In the hand of a welding robot a small idler gear sits in a shallow pocket and needs a fixed pin to turn on. The pocket's floor is a 17 mm cast wall with a reamed 15 mm hole right through; beyond it another part moves, so nothing may stick out there. Above the floor there are 22.8 mm to the cover. The gear begins 2 mm above the floor and has a 28 mm opening at its lower end; its ball bearing, 15 × 32 × 9, lies from 4 to 13 mm. Gear forces add up to 850 N at peak. The bearing must slide on and be held both ways. Yearly quantity is 300.

There is no room for a screw head under the wall or much above the gear, so the pin is pressed in and a circlip holds the bearing. The press length is 15.04 across and 16 long in the 17 mm wall, so its end stays 1 mm inside.

A collar, 20 across and 4 high, stops the pin at the floor and is also the bearing's lower shoulder. It passes through the gear's 28 mm opening without touching. Above it the seat is 14.99 for a sliding inner ring, then comes a 1.1 mm groove for a standard 15 mm shaft circlip. The pin ends 16 mm above the floor, 6.8 below the cover. At the wall, 850 N on 8.5 mm gives 22 MPa in a 15 mm section, so C45 turned from bar is ample.

The part in build123d (millimetres):

```python
"""Twist idler pin, along z from its pressed end; the pocket's floor is at z = 16."""

import math
from typing import NamedTuple
from build123d import *

STOCK = 3  # on cast faces that are machined
DRAFT = 1.5
LEAD_IN = 0.5
O_RING_LEAD = (1.2, 1.2 / math.tan(math.radians(30)))  # width and depth of the lead-in on a bore that takes an O-ring; no chamfer mill gives 20 degrees
PRESS = 0.04  # interference on the diameter
SEAT = 0.01  # that of a rolling bearing's seat; a ring that slides on has as much clearance instead
PLAY = 0.06  # clearance of pilots, off the male part
SLOT_PLAY, SLOT_ROOM = 0.02, 0.5  # of a dowel in its slot: across, and toward each end
KEYS = {15: (5, 5, 3, 2.3), 22: (6, 6, 3.5, 2.8), 30: (8, 7, 4, 3.3), 35: (10, 8, 5, 3.3)}  # DIN 6885, by shaft: width, height, depth in shaft, in hub


def level(z, x=0, y=0, out=1):
    return Plane((x, y, z), (1, 0, 0), (0, 0, out))


def along(x, y=0, z=0, out=1):
    return Plane((x, y, z), (0, 1, 0), (out, 0, 0))


class Seat(NamedTuple):
    """Stepped bore under a plane: (diameter, depth), widest first; depth 0 faces the plane. cored: the hole that is cast. sealed: the step that an O-ring goes into.
    The step under a faced mouth has a lead-in, and so has the step eased."""
    on: Plane
    steps: list
    cored: float = 0
    stock: float = STOCK + 1
    sealed: float = 0
    eased: float = 0


class Spigot(NamedTuple):
    """A round of diameter d that stands high under a plane, cleared out to the diameter reach."""
    on: Plane
    d: float
    high: float
    reach: float


class Pad(NamedTuple):
    """A face milled flat within a belt of circles."""
    on: Plane
    circles: list
    stock: float = STOCK + 1


class Slot(NamedTuple):
    """A slot for a dowel of diameter d. It runs along x of its place, toward the pilot or dowel that centres the piece, so it only clocks."""
    at: Location
    d: float
    depth: float

    @property
    def circles(self):
        return [(s * SLOT_ROOM, 0, (self.d + SLOT_PLAY) / 2) for s in (-1, 1)]


def belt(circles):
    """The outline of a belt laid anticlockwise round circles (x, y, r); it runs hollow round those with r < 0."""
    if len(circles) == 1:
        return Face(Wire.make_circle(circles[0][2], level(0, *circles[0][:2])))
    pairs = list(zip(circles, circles[1:] + circles[:1]))
    normals = [math.atan2(y1 - y0, x1 - x0) - math.acos((r0 - r1) / math.hypot(x1 - x0, y1 - y0)) for (x0, y0, r0), (x1, y1, r1) in pairs]
    rim = lambda c, a: Vector(c[0] + c[2] * math.cos(a), c[1] + c[2] * math.sin(a))
    edges = []
    for (circle, following), came, goes in zip(pairs, normals[-1:] + normals, normals):
        turn = (goes - came) % math.tau if circle[2] > 0 else -((came - goes) % math.tau)
        edges += [Edge.make_three_point_arc(rim(circle, came), rim(circle, came + turn / 2), rim(circle, goes)), Edge.make_line(rim(circle, goes), rim(following, goes))]
    return Face(Wire(edges))


def slab(circles, on, thick, edge=0, draft=DRAFT):
    """A belt's outline raised from a plane with draft, its far edge rounded."""
    outline = belt(circles)
    solid = Solid.extrude_taper(outline, (0, 0, abs(thick)), draft) if draft else Solid.extrude(outline, (0, 0, abs(thick)))
    if edge:
        solid = solid.fillet(edge, solid.faces().sort_by(Axis.Z)[-1].edges())
    return (solid if thick > 0 else solid.mirror(Plane.XY)).moved(on.location)


def course(points):
    """The edges of a closed line in the xz plane through corners (r, z), or (r, z, radius) where they are rounded."""
    at, marks = [Vector(p[0], 0, p[1]) for p in points], []
    for k, point in enumerate(points):
        back, on = (at[k - 1] - at[k]).normalized(), (at[(k + 1) % len(at)] - at[k]).normalized()
        half, radius = math.radians(back.get_angle(on)) / 2, point[2] if len(point) > 2 else 0
        leg = radius / math.tan(half)
        marks.append((at[k] + back * leg, at[k] + (back + on).normalized() * radius * (1 / math.sin(half) - 1), at[k] + on * leg) if radius else (at[k],))
    edges = []
    for mark, following in zip(marks, marks[1:] + marks[:1]):
        edges += ([Edge.make_three_point_arc(*mark)] if len(mark) > 1 else []) + [Edge.make_line(mark[-1], following[0])]
    return edges


def contour(points):
    return Face(Wire(course(points)))


def spun(points, on=Plane.XY):
    """A contour revolved about the plane's normal."""
    return Solid.revolve(contour(points), 360, Axis.Z).moved(on.location)


def block(x0, x1, y0, y1, z0, z1):
    return Solid.make_box(x1 - x0, y1 - y0, z1 - z0, level(z0, x0, y0))


def cutters(feature):
    """The solids that a seat, spigot, pad, slot or set of holes takes away."""
    if isinstance(feature, Slot):
        return [slab(feature.circles, Plane(feature.at).offset(-feature.depth), feature.depth + 0.5, draft=0)]
    if isinstance(feature, Pad):
        return [slab(feature.circles, feature.on, feature.stock, draft=0)]
    if isinstance(feature, Spigot):
        r = feature.d / 2
        return [spun([(0, 0), (r - LEAD_IN, 0), (r, -LEAD_IN), (r, -feature.high), (feature.reach / 2, -feature.high), (feature.reach / 2, STOCK + 1), (0, STOCK + 1)], feature.on)]
    if isinstance(feature, Seat):
        points, top = [(0, feature.stock)], feature.stock
        for d, depth in feature.steps:
            wide, deep = O_RING_LEAD if d == feature.sealed else (LEAD_IN, LEAD_IN)
            points += [*[(d / 2 + wide, top)] * (top > 0), (d / 2 + wide, min(top, 0)), (d / 2, min(top, 0) - deep)] if top == 0 or d in (feature.sealed, feature.eased) else [(d / 2, top)]
            points.append((d / 2, top := -depth))
        return [spun([*points, (0, top)], feature.on)]
    r, major, end = feature.d / 2, (feature.thread or feature.d) / 2, -feature.drilled
    wall = [(major, end), (0, end)] if feature.through else [*([(major, -feature.depth), (r, -feature.depth)] if feature.thread else []), (r, end), (0, end - r * math.tan(math.radians(31)))]
    hole = spun([(0, 0.5), (major, 0.5), *wall])
    return [hole.moved(place) for place in feature.at]


def machine(*features):
    """Cuts the features from the piece that is being built."""
    for feature in features:
        add(cutters(feature), mode=Mode.SUBTRACT)


class Turned(NamedTuple):
    """A lathe piece along z from 0: (diameter, length) of each step outside, and of each step of its bore."""
    outer: list
    inner: list = []

    @property
    def length(self):
        return sum(length for _, length in self.outer)


def flank(steps, way):
    """Corners (r, z) along a lathe piece's steps, with a lead-in on each outside corner; way is 1 outside and -1 in a bore."""
    points, z = [], 0
    for k, (d, length) in enumerate(steps):
        ease = [LEAD_IN * (d > 0 and (j in (-1, len(steps)) or way * (d - steps[j][0]) > 4 * LEAD_IN)) for j in (k - 1, k + 1)]
        points += [(d / 2 - way * ease[0], z)] + [(d / 2, z + ease[0])] * bool(ease[0])
        z += length
        points += [(d / 2, z - ease[1])] * bool(ease[1]) + [(d / 2 - way * ease[1], z)]
    return points


def section(piece):
    return contour(flank(piece.outer, 1) + flank(piece.inner or [(0, piece.length)], -1)[::-1])


def hub_keyway(shaft, z0, z1):
    width, _, _, depth = KEYS[shaft]
    return block(0, shaft / 2 + depth, -(width + PRESS) / 2, (width + PRESS) / 2, z0, z1)


def key_shape(shaft, length, z, high):
    """A round-ended key, or its seat, on the +x side of a shaft along z."""
    width, _, depth, _ = KEYS[shaft]
    return slab([(0, z + way * (length - width) / 2, width / 2) for way in (-1, 1)], along(shaft / 2 - depth), high, draft=0)


IDLER_LIP = 2
YOKE_Y = (53, 92)
POCKET_Y = 70
CROSS_SHAFT = Turned([(15 + SEAT, 29), (19, 11), (15 + SEAT, 9), (15 - PLAY, 21), (14.3, 1.1), (15 - PLAY, 1.9)])  # groove: DIN 471, 15 shaft
TWIST_IDLER_PIN = Turned([(15 + PRESS, POCKET_Y - YOKE_Y[0] - 1), (20, 2 + IDLER_LIP), (15 - SEAT, 9), *CROSS_SHAFT.outer[-2:]])
piece = TWIST_IDLER_PIN
holes = ()
keys = ()
keyway = 0

with BuildPart() as part:
    revolve(section(piece), Axis.Z)
    machine(*holes)
    for key in keys:
        add(key_shape(*key, 12), mode=Mode.SUBTRACT)
    if keyway:
        add(hub_keyway(keyway, 0, piece.length), mode=Mode.SUBTRACT)

result = part.part
```
